A cover for a small crash-prone drone, which also carries its camera, receiver and aerial. Datum: craft centre, floor z 0, x forward.
- Stands on a warm circuit board, top at z 17.2. Four 1.4 x 10 mm screws, 18.03 mm out on both centre lines, must reach z 11.8.
- Camera ring: rigid, 12 mm high, 4.4 thick, 14.4 across its side pads. It pivots at x 4.8, z 31 on an M2 x 5 screw each side, and must stay wherever it is set by hand from 15 to 30 degrees up, with end stops. Lens 8.8 mm across, 7 mm ahead of the pivot. Sensor board behind the ring, 13.6 mm wide and 14 high; its plug reaches 6.2 mm behind the pivot.
- Receiver, 18.4 x 8.2 x 3 mm, cable-tied at the rear.
- Aerial: 1.2 mm coax leaving rearward at 30.5 degrees; its plug, 2.4 mm wide and 1.95 high, must thread through.
- Propellers sweep 20 mm round (±26.5, ±26.5), up to z 19.
- 30 N on the roof; top below z 50.
- Printers here run rigid filament only. 2,000 a year.

A cover that hits things first should give and spring back, so it is TPU. Soft filament can't be printed here, and 2,000 a year carries a mould. Four slides form the window, the aerial's way and, from each side, the receiver's bay and a screw hole.

The hood is a dome with its top at z 40.8, on four legs that run out between the propellers. Each ends in a 3.9 mm post from the board up to z 21.8, which gives the screws their reach. The sides are open behind the camera, so air passes over the warm board.

The cheeks stand 13.8 mm apart at the pivot, so the camera ring's pads sink 0.3 mm into each and friction holds the tilt. The wall beside the 10 mm wide window is thickened into stops at 10 and 35 degrees.

At the rear a 1.4 mm shelf backs the receiver. The aerial's plug passes beneath it, and the coax snaps into a 1.0 mm groove with a 0.8 mm mouth. The 30 N press is still to be tested.

The model, in build123d:

```python
"""Canopy."""

import functools
import math
from build123d import *

STACK_PITCH = 25.5  # the standard whoop board pattern, turned 45 degrees
POST_R = STACK_PITCH / math.sqrt(2)
ON_BED, HANGING = (Align.CENTER, Align.CENTER, Align.MIN), (Align.CENTER, Align.CENTER, Align.MAX)
SEAT_Z = 8.0
SEAT_T = 1.0
POST_H = 7.0
GROMMET_Z = SEAT_Z + SEAT_T
POST_TOP = GROMMET_Z + POST_H
VIDEO_Z = POST_TOP
VIDEO_T = 1.2
VIDEO_TOP = VIDEO_Z + VIDEO_T
FOOT_TOP, FOOT_UNDER, CANOPY_POST_D, CANOPY_HOLE = 21.8, 19.6, 3.9, 1.6
HOOD = [  # height, rear, front, half width. The flanks lean 3 degrees, for the mould's shut-off in the side windows
    (FOOT_UNDER, -14.8, 11.9, 9.4), (24.0, -13.7, 12.0, 9.2), (28.5, -12.6, 11.8, 9.0), (32.5, -11.5, 11.1, 8.7),
    (35.6, -10.3, 10.1, 8.4), (37.8, -8.8, 8.9, 7.6), (39.4, -6.4, 7.2, 6.2), (40.2, -4.2, 5.0, 4.4), (40.5, -2.6, 3.2, 2.8),
]
ROOM = [
    (FOOT_UNDER - 1, -13.0, 10.4, 7.3), (24.0, -11.7, 10.5, 7.3), (28.5, -10.6, 10.2, 7.3), (32.5, -9.6, 9.5, 7.2),
    (35.2, -8.6, 8.6, 6.9), (37.0, -7.3, 7.6, 6.3), (38.3, -5.4, 6.1, 5.1), (39.0, -3.0, 3.8, 3.2),
]
HOOD_FULL = (2.5, 3.1)  # how square the rear and the front of a section are
CROWN_X, CROWN_RINGS = 0.3, [(9.0, 40.4), (6.6, 40.6), (4.0, 40.8)]  # diameter and top of the steps round the crown
SKIRT_Z, REAR_LEG_W, REAR_SLOT_W, REAR_SLOT_END = 24.4, 8.6, 3.2, -8.4
REAR_LEG_LAND = [(-12.1, 19.0), (-9.5, 30.0)]
SIDE_WINDOW = [(-16.0, 30.0), (-9.6, 36.0), (-4.5, 38.2), (0.4, 37.2), (2.0, 33.5)]
CHEEK_X, CHEEK_Z, APRON_Z = 2.3, 28.0, 26.8
ROOF_SLOT, ROOF_SLOT_Z = [(-3.2, 4.2), (4.6, 3.9), (5.6, 6.2), (1.8, 6.2)], 36.6
WINDOW_AT, WINDOW_LEAN, WINDOW_L, WINDOW_W, WINDOW_DEPTH, RIM_W = (10.4, 32.2), 15, 15.2, 10.0, 4.5, 1.4
RIM_FACE = [(6.4, 41.5), (11.7, 32.0), (12.3, 22.0)]
SIDE_LEG = [  # out from the centre line; rear, front, under, top
    (17.6, -1.8, 1.8, FOOT_UNDER, FOOT_TOP - 0.1), (15.0, -2.0, 2.2, 20.0, 22.8), (13.0, -1.5, 3.3, 20.5, 24.8),
    (11.0, 0.2, 5.2, 22.3, 26.5), (9.0, 1.8, 7.8, 23.8, 27.6), (6.0, 2.6, 10.2, SKIRT_Z - 0.2, 28.2),
]
FRONT_LEG = [  # forward; half width, under, top
    (17.6, 1.8, FOOT_UNDER, FOOT_TOP - 0.1), (15.0, 1.8, 20.2, FOOT_TOP + 0.3), (12.6, 2.9, 22.2, 24.2), (9.5, 6.2, SKIRT_Z - 0.3, 26.0),
]
REAR_FOOT = [(-POST_R, 1.8), (-16.0, 1.9), (-14.4, 3.0), (-13.4, 4.2), (-11.5, 4.2)]
PIVOT_X, PIVOT_Z, CAMERA_TILT = 4.8, 31.0, 30
CHEEK_IN = 6.9
CHEEK_OUT = 8.4
CHEEK_D = 4.6
SCREW_SEAT, SCREW_SEAT_D = 8.8, 3.9
ADAPTER_H = 12.0
ADAPTER_T = 4.4
ADAPTER_CORNER = 2.2
ADAPTER_PLAY = 0.4
CAMERA_SCREW_D = 2.0
TILT_RANGE, STOP_Z = (-20, 5), 26.6  # the wall beside the window is thickened to the stops, which take the adapter's whole height
RECEIVER_AT, RECEIVER_LEAN = (-8.2, 29.8), 14
RECEIVER_L = 18.4
RECEIVER_H = 8.2
RECEIVER_T = 3.0
SHELF_T = 1.4
ANTENNA_ROOT = (-24.2, 32.0)
STEM_RISE = 30.5
STEM_L = 19.0
LUG_L, LUG_W, LUG_H, SILL = 5.5, 4.0, 2.2, 0.5  # the sill of the rear slot runs on inside as a lug
COAX_GRIP, GROOVE_MOUTH, PASSAGE_H = 0.2, 0.8, 2.3  # the coax snaps into a groove in it, and its plug passes over it, under the shelf
COAX_D = 1.2


def polar(radius, angle):
    return radius * math.cos(math.radians(angle)), radius * math.sin(math.radians(angle))


def slope(height, angle):
    return height * math.tan(math.radians(angle))


PIVOT = Location((PIVOT_X, 0, PIVOT_Z), (0, 90 - CAMERA_TILT, 0))  # z looks through the lens
STEM_END = Location((ANTENNA_ROOT[0], 0, ANTENNA_ROOT[1]), (0, STEM_RISE, 0)) * Pos(STEM_L, 0, 0)  # x runs down the coax
RECEIVER = Location((RECEIVER_AT[0], 0, RECEIVER_AT[1]), (0, RECEIVER_LEAN, 0))
WINDOW = Plane(Location((WINDOW_AT[0], 0, WINDOW_AT[1]), (0, 90 - WINDOW_LEAN, 0)))  # z looks out of the window


def dome(rows):
    """A smooth body through level, egg-shaped sections."""
    with BuildPart() as part:
        for z, rear, front, half in rows:
            points = []
            for angle in range(180, 540, 20):
                c, s = polar(1, angle)
                full = HOOD_FULL[c > 0]
                reach = (abs(c) ** full + abs(s) ** full) ** (-1 / full)
                points.append(Vector(CROWN_X + ((front if c > 0 else rear) - CROWN_X) * reach * abs(c), half * reach * s))
            with BuildSketch(Plane.XY.offset(z)):
                with BuildLine():
                    add(Edge.make_spline(points, periodic=True, parameters=list(range(len(points) + 1))))
                make_face()
        loft()
    return part.part


def window_cut(length):
    """The window, with a level sill, so that its slide draws forward."""
    rise = slope(WINDOW_DEPTH, WINDOW_LEAN) + 0.1
    with BuildPart() as part:
        with BuildSketch(WINDOW.offset(-WINDOW_DEPTH)):
            with Locations((-rise / 2, 0)):
                SlotOverall(WINDOW_L - rise, WINDOW_W - 0.1)
        with BuildSketch(WINDOW) as mouth:
            SlotOverall(WINDOW_L, WINDOW_W)
        loft()
        extrude(mouth.sketch, amount=length, dir=(1, 0, 0))
    return part.part


def roof_slots(height):
    with BuildPart() as part:
        with BuildSketch(Plane.XY.offset(ROOF_SLOT_Z)):
            Polygon(*ROOF_SLOT, align=None)
        extrude(amount=height, taper=-1)
        mirror(about=Plane.XZ)
    return part.part


def antenna_way(length):
    """The passage for the antenna's plug, with the groove for its coax in the floor; it runs back from the end of the lug."""
    with BuildPart() as part:
        with BuildSketch(Plane(STEM_END * Pos(0.5, 0, 0) * Rot(0, -90, 0))):
            Circle((COAX_D - COAX_GRIP) / 2)
            Rectangle(SILL, GROOVE_MOUTH, align=(Align.MIN, Align.CENTER))
            with Locations((SILL, 0)):
                Rectangle(PASSAGE_H, REAR_SLOT_W, align=(Align.MIN, Align.CENTER))
        extrude(amount=length)
    return part.part


@functools.cache
def make_canopy():
    with BuildPart() as rim:
        with BuildSketch(WINDOW.offset(-5)):
            SlotOverall(WINDOW_L + 2 * RIM_W, WINDOW_W + 2 * RIM_W)
        extrude(amount=10)
        with BuildSketch(Plane.XZ):
            with BuildLine():
                ThreePointArc(*RIM_FACE)
                Polyline(RIM_FACE[-1], (0, RIM_FACE[-1][1]), (0, RIM_FACE[0][1]), RIM_FACE[0])
            make_face()
        extrude(amount=WINDOW_W, both=True, mode=Mode.INTERSECT)
        fillet(rim.faces().sort_by(Axis.X)[-1].edges(), 0.5)
    with BuildPart() as side_leg:
        for y, rear, front, under, top in SIDE_LEG:
            with BuildSketch(Plane.XZ.offset(y)):
                with Locations(((rear + front) / 2, (under + top) / 2)):
                    RectangleRounded(front - rear, top - under, 0.6)
        loft()
    with BuildPart() as front_leg:
        for x, half, under, top in FRONT_LEG:
            with BuildSketch(Plane.YZ.offset(x)):
                with Locations((0, (under + top) / 2)):
                    RectangleRounded(2 * half, top - under, 0.6)
        loft()
    # The room ends at the adapter's face in both end positions, which leaves a stop on each side of the window
    with BuildPart() as room:
        add(dome(ROOM))
        with BuildSketch(Plane.XZ) as stops:
            for tilt in TILT_RANGE:
                with Locations(Location((PIVOT_X, PIVOT_Z), CAMERA_TILT + tilt) * Pos(ADAPTER_T / 2, 0)):
                    Rectangle(10, 20, align=(Align.MIN, Align.CENTER), mode=Mode.INTERSECT if stops.sketch_local else Mode.ADD)
            with Locations((PIVOT_X, STOP_Z)):
                Rectangle(30, 20, align=HANGING[1:], mode=Mode.SUBTRACT)
        extrude(amount=WINDOW_W, both=True, mode=Mode.SUBTRACT)
    hood, window, slots, way = dome(HOOD), window_cut(5), roof_slots(5), antenna_way(STEM_L)
    with BuildPart() as part:
        add(hood)
        # Side windows, and the skirt under the cheeks
        for side in (1, -1):
            with BuildSketch(Plane.XZ.offset(side * REAR_LEG_W / 2)):
                with BuildLine():
                    Spline(*SIDE_WINDOW)
                    Polyline(SIDE_WINDOW[-1], (CHEEK_X, CHEEK_Z), (CHEEK_X, VIDEO_TOP), (SIDE_WINDOW[0][0], VIDEO_TOP), SIDE_WINDOW[0])
                make_face()
            extrude(amount=side * 6, mode=Mode.SUBTRACT)
        with Locations((0, 0, SKIRT_Z)):
            Box(15, 20, 6, align=(Align.MIN, Align.CENTER, Align.MAX), mode=Mode.SUBTRACT)
        add([rim.part, front_leg.part, side_leg.part, side_leg.part.mirror(Plane.XZ)])
        with BuildSketch(Plane.XY.offset(FOOT_UNDER - 0.1)):
            Polygon(*REAR_FOOT, *[(x, -y) for x, y in REAR_FOOT[::-1]], align=None)
        extrude(amount=FOOT_TOP - FOOT_UNDER)
        add(room.part, mode=Mode.SUBTRACT)
        # The inner edges of the rear leg are blunted
        with BuildSketch(Plane.XZ):
            Polygon(*REAR_LEG_LAND, (-5, REAR_LEG_LAND[-1][1]), (-5, REAR_LEG_LAND[0][1]), align=None)
        extrude(amount=REAR_LEG_W / 2 + 0.1, both=True, mode=Mode.SUBTRACT)
        for d, top in CROWN_RINGS:
            with Locations((CROWN_X, 0, top)):
                Cylinder(d / 2, 0.8, align=HANGING)
        add([window, slots], mode=Mode.SUBTRACT)
        # The rear slot, the lug under it, and the shelf across it, to which the receiver is tied
        with BuildSketch(Plane.XZ):
            sill = [(x, ANTENNA_ROOT[1] - slope(x - ANTENNA_ROOT[0], STEM_RISE) + SILL + 1) for x in (-16, REAR_SLOT_END)]
            Polygon(*sill, (REAR_SLOT_END, HOOD[-1][0]), (-16, HOOD[-1][0]), align=None)
        extrude(amount=REAR_SLOT_W / 2, both=True, mode=Mode.SUBTRACT)
        with Locations(STEM_END * Pos(0, 0, SILL)):
            Box(LUG_L, LUG_W, LUG_H, align=(Align.MAX, Align.CENTER, Align.MAX))
        with Locations(RECEIVER):
            with Locations((-RECEIVER_T / 2 - SHELF_T / 2, 0, 0)):
                Box(SHELF_T, REAR_LEG_W - 1, RECEIVER_H)
            Box(RECEIVER_T, RECEIVER_L, RECEIVER_H + 0.6, mode=Mode.SUBTRACT)
        add(way, mode=Mode.SUBTRACT)
        # Flat cheeks for the camera screws, with a pad inside
        for side in (1, -1):
            with BuildSketch(Plane.XZ.offset(side * CHEEK_IN)):
                with Locations((PIVOT_X, PIVOT_Z)):
                    Circle(CHEEK_D / 2)
            extrude(amount=side * 1.0)
            with BuildSketch(Plane.XZ.offset(side * CHEEK_OUT)):
                with Locations((PIVOT_X - 1, PIVOT_Z + 3)):
                    RectangleRounded(8, 10.6, 2.6)
            extrude(amount=side * 1.0, mode=Mode.SUBTRACT)
            with BuildSketch(Plane.XZ.offset(side * SCREW_SEAT)):
                with Locations((PIVOT_X, PIVOT_Z)):
                    Circle(SCREW_SEAT_D / 2)
                    Rectangle(SCREW_SEAT_D, PIVOT_Z - APRON_Z, align=HANGING[1:])
            extrude(amount=-side * 1.2)
        # Room for the adapter to swing
        for tilt in (*TILT_RANGE, sum(TILT_RANGE) / 2):
            with BuildSketch(Plane(PIVOT * Rot(0, -tilt, 0)).offset(ADAPTER_T / 2)):
                add(adapter_outline(ADAPTER_H + 2 * ADAPTER_PLAY, 2 * CHEEK_IN))
            extrude(amount=-ADAPTER_T - 2, mode=Mode.SUBTRACT)
        with Locations((PIVOT_X, 0, PIVOT_Z)):
            Cylinder(CAMERA_SCREW_D / 2 + 0.1, 2 * SCREW_SEAT + 1, rotation=(90, 0, 0), mode=Mode.SUBTRACT)
        with Locations((0, 0, VIDEO_TOP)):
            with PolarLocations(POST_R, 4):
                Cylinder(CANOPY_POST_D / 2, FOOT_TOP - VIDEO_TOP, align=ON_BED)
                Cylinder(CANOPY_HOLE / 2, 6, align=ON_BED, mode=Mode.SUBTRACT)
    return part.part


def adapter_outline(height, width):
    with BuildSketch() as outline:
        Rectangle(height, width)
        chamfer(outline.vertices(), ADAPTER_CORNER)
        fillet(outline.vertices(), 1.0)
    return outline.sketch


result = make_canopy()
```
